A robot's shoulder reducer and its motor both hang on this piece, which passes 122 N m of peak torque and 114 N m of tilt into the base below. Measured from the base's top face, up positive: the base has a 104 mm bore, six M5 threads on a 119 mm circle from 30° and a 3 mm dowel at 180° on that circle; the reducer sits at +7 on an 85 mm pilot, with sixteen M4 screws on a 77 mm circle from 11.25°, entered from below, and a 3 mm clocking pin at 0°; the motor's flange sits at -5 in a 94 mm seat, with a 66 mm spigot that must run true to the reducer, four M4 on an 84 mm circle from 67.5° and a clocking pin at 180°. Stop bolt heads stand outside radius 72, the moving link passes at +13, the outside is exposed to factory air, and the yearly need is 3,000.

Everything that matters here is round and concentric, so the ring is turned from hollow bar, which wastes little at the 66 mm bore. The bore is cut with the reducer's seat, because it centres the motor.

The two seats leave a 12 mm web. Sixteen counterbores, 6.5 mm deep, sink the reducer's screw heads and leave 5.5 mm of C45 under each. At the peak, each of these screws has to hold 122 / 0.0385 / 16 = 198 N by friction, and each M5 holds 342 N. The motor flange's threads are blind and stop short of the upper seat.

The 130 mm rim covers the M5 heads, which are sunk in it, and stays 7 mm inside the stop bolts. In the base the spigot has 0.15 mm of play, since only the reducer and motor need close centring to each other. A slide-fit hole over the base's dowel sets the angle. Nickel plating protects the exposed steel.

CAD program (CadQuery, mm):

```python
"""Shoulder flange."""

import math
import cadquery as cq

LEAD_IN = 0.5
PITCH = {3: 0.5, 4: 0.7, 5: 0.8, 8: 1.25, 10: 1.5, 32: 1.5}
TAP_DRILL = {3: 2.5, 4: 3.3, 5: 4.2, 8: 6.8, 10: 8.5, 32: 30.5}
CLEAR = {3: 3.4, 4: 4.5, 5: 5.5, 8: 9, 10: 11}
DRILL_POINT = 140
PIN_D, PIN_L, PIN_IN, PIN_GRIP, PIN_PLAY, REAM_STOCK = 3, 8, 5, 0.02, 0.02, 0.2  # a hardened pin clocks each flange and housing
DIAMOND_SINK = (4, 1.1)
BASE_TOP = 165
BASE_BORE = 104
FLANGE_D, FLANGE_TOP, FLANGE_BOTTOM, FLANGE_BORE, FLANGE_PCD, FLANGE_PLAY, RECESS = 130, 174, 158, 66, 119, 0.15, 2
ADAPTER_D = 94
ADAPTER_PCD = 84
ADAPTER_TURN = 22.5
GEAR_PILOT, GEAR_INNER_PCD = 85, 77
SPLINE_TURN = 11.25
SHOULDER_SEAT = FLANGE_TOP - RECESS
SHOULDER_ADAPTER = FLANGE_BOTTOM + RECESS


def tan(degrees):
    return math.tan(math.radians(degrees))


def polar(r, degrees, x=0):
    return x + r * math.cos(math.radians(degrees)), r * math.sin(math.radians(degrees))


def circle_of(pcd, count, turn=0, x=0):
    return [polar(pcd / 2, turn + 360 * k / count, x) for k in range(count)]


def revolved(profile):
    """A solid about z from its half section, (r, z) after (r, z)."""
    return cq.Workplane("XZ").polyline(profile).close().revolve(360, (0, 0, 0), (0, 1, 0))


def top_plane(z):
    return cq.Workplane(cq.Plane((0, 0, z), (1, 0, 0), (0, 0, 1)))


def under_plane(z):
    """Faces down, so its y runs along -y."""
    return cq.Workplane(cq.Plane((0, 0, z), (1, 0, 0), (0, 0, -1)))


def blind_hole(d, depth, drill_d, drill_depth, sink=None):
    """The cutter for a tapped or reamed hole, with its mouth at the origin and its drill point below."""
    mouth = [(sink[0] / 2, 0), (sink[0] / 2, -sink[1]), (d / 2, -sink[1])] if sink else [(d / 2, 0)]
    r = drill_d / 2
    profile = [(0, 0), *mouth, (d / 2, -depth), (r, -depth), (r, -drill_depth), (0, -drill_depth - r / tan(DRILL_POINT / 2))]
    return revolved(profile).val()


def tapped_hole(d, depth):
    return blind_hole(d, depth, TAP_DRILL[d], depth + 2.5 * PITCH[d])


def reamed_hole(d, depth, sink=None):
    return blind_hole(d, depth, round(d - REAM_STOCK, 1), depth + 1, sink)


FLANGE_SCREWS = circle_of(FLANGE_PCD, 6, 30)
BASE_PIN = (-FLANGE_PCD / 2, 0)
SPLINE_SCREWS, SPLINE_PIN = circle_of(GEAR_INNER_PCD, 16, SPLINE_TURN), (GEAR_INNER_PCD / 2, 0)
ADAPTER_SCREWS, ADAPTER_PIN = circle_of(ADAPTER_PCD, 4, ADAPTER_TURN), (-ADAPTER_PCD / 2, 0)
C = LEAD_IN

# reamed to slide over a dowel
DOWEL_HOLE = reamed_hole(PIN_D + PIN_PLAY, PIN_L - PIN_IN + 0.5)
# reamed undersize for a dowel's press fit, counterbored for a diamond pin's collar
DIAMOND_SEAT = reamed_hole(PIN_D - PIN_GRIP, PIN_IN + 0.5, DIAMOND_SINK)
ADAPTER_THREAD = tapped_hole(4, 8.5)


def shoulder_flange_section():
    top, bottom, rim, spigot = FLANGE_TOP - BASE_TOP, FLANGE_BOTTOM - BASE_TOP, FLANGE_D / 2, (BASE_BORE - FLANGE_PLAY) / 2
    gear, motor, bore = GEAR_PILOT / 2, ADAPTER_D / 2, FLANGE_BORE / 2
    return [(bore, bottom + RECESS + C), (bore + C, bottom + RECESS), (motor, bottom + RECESS), (motor, bottom + C), (motor + C, bottom), (spigot - C, bottom), (spigot, bottom + C), (spigot, 0), (rim - C, 0), (rim, C),
            (rim, top - C), (rim - C, top), (gear + C, top), (gear, top - C), (gear, top - RECESS), (bore, top - RECESS)]


flange_face = top_plane(FLANGE_TOP - BASE_TOP)
gear_seat = top_plane(SHOULDER_SEAT - BASE_TOP)
adapter_seat = under_plane(SHOULDER_ADAPTER - BASE_TOP)
base_seat = under_plane(0)

result = (
    revolved(shoulder_flange_section())
    .copyWorkplane(flange_face)
    .pushPoints(FLANGE_SCREWS)
    .cboreHole(CLEAR[5], 9, 5.3)
    .copyWorkplane(adapter_seat)
    .pushPoints(SPLINE_SCREWS)
    .cboreHole(CLEAR[4], 8, 6.5)
    .copyWorkplane(adapter_seat)
    .pushPoints(ADAPTER_SCREWS)
    .cutEach(lambda loc: ADAPTER_THREAD.moved(loc), True)
    .copyWorkplane(base_seat)
    .pushPoints([BASE_PIN])
    .cutEach(lambda loc: DOWEL_HOLE.moved(loc), True)
    .copyWorkplane(gear_seat)
    .pushPoints([SPLINE_PIN])
    .cutEach(lambda loc: DIAMOND_SEAT.moved(loc), True)
    .copyWorkplane(adapter_seat)
    .pushPoints([ADAPTER_PIN])
    .cutEach(lambda loc: DIAMOND_SEAT.moved(loc), True)
)
```
